- One of two equal rings that hold a hardened 20 mm steel ball in a robot's rod joint.
- Datum: ball centre, and the axis of the socket's bore.
- Socket bore 24 mm, ending in a ledge 3.6 mm from the ball centre, with an opening 21 mm across.
- The second ring lies on the other side of the centre. A screwed cap, 19.5 mm bore, presses it toward the first and must be able to take up wear.
- Load: 700 N per joint, always square to the bore's axis, shared by both rings.
- The ball swings up to 38 degrees each way, about once a second, in two shifts.
- Grease arrives from the side, at the ball's middle.
- Volume: 7,200 a year.

The load always acts square to the bore, so the ring only needs to wrap the ball's equator. Acetal slides well on hardened steel and takes up little water.

Each ring runs from 0.4 to 3.6 mm from the ball centre. Its projected area is about 3.2 x 19.5 = 62 mm², so 350 N makes 5.6 MPa. The 0.4 mm left at the centre doubles to a 0.8 mm gap between the pair: grease enters there, and the cap can close it as the rings wear.

The spherical seat is 20.05 mm, which gives the ball 0.05 mm of play before the cap is set. The outside is 23.96 mm, for a slip fit in the socket. Though 7,200 a year would bear a mould, I turn the ring from bar, because shrinkage would upset a seat this close. Outer edges are broken by 0.3 mm.

CAD program (CadQuery, mm):

```python
"""Liner. The gap between a pair lets grease through to the ball, and lets the cap take up play."""

import cadquery as cq

SLIP = 0.04  # a spigot under its bore
BALL_D = 20
LINER_D, LINER_WIDTH, LINER_GAP, BALL_PLAY = 24, 3.6, 0.8, 0.05


liner = (
    cq.Workplane("XY")
    .workplane(offset=LINER_GAP / 2)
    .circle((LINER_D - SLIP) / 2)
    .extrude(LINER_WIDTH - LINER_GAP / 2)
    .edges("%CIRCLE")
    .chamfer(0.3)
    .cut(cq.Workplane("XY").sphere((BALL_D + BALL_PLAY) / 2))
)

result = liner
```
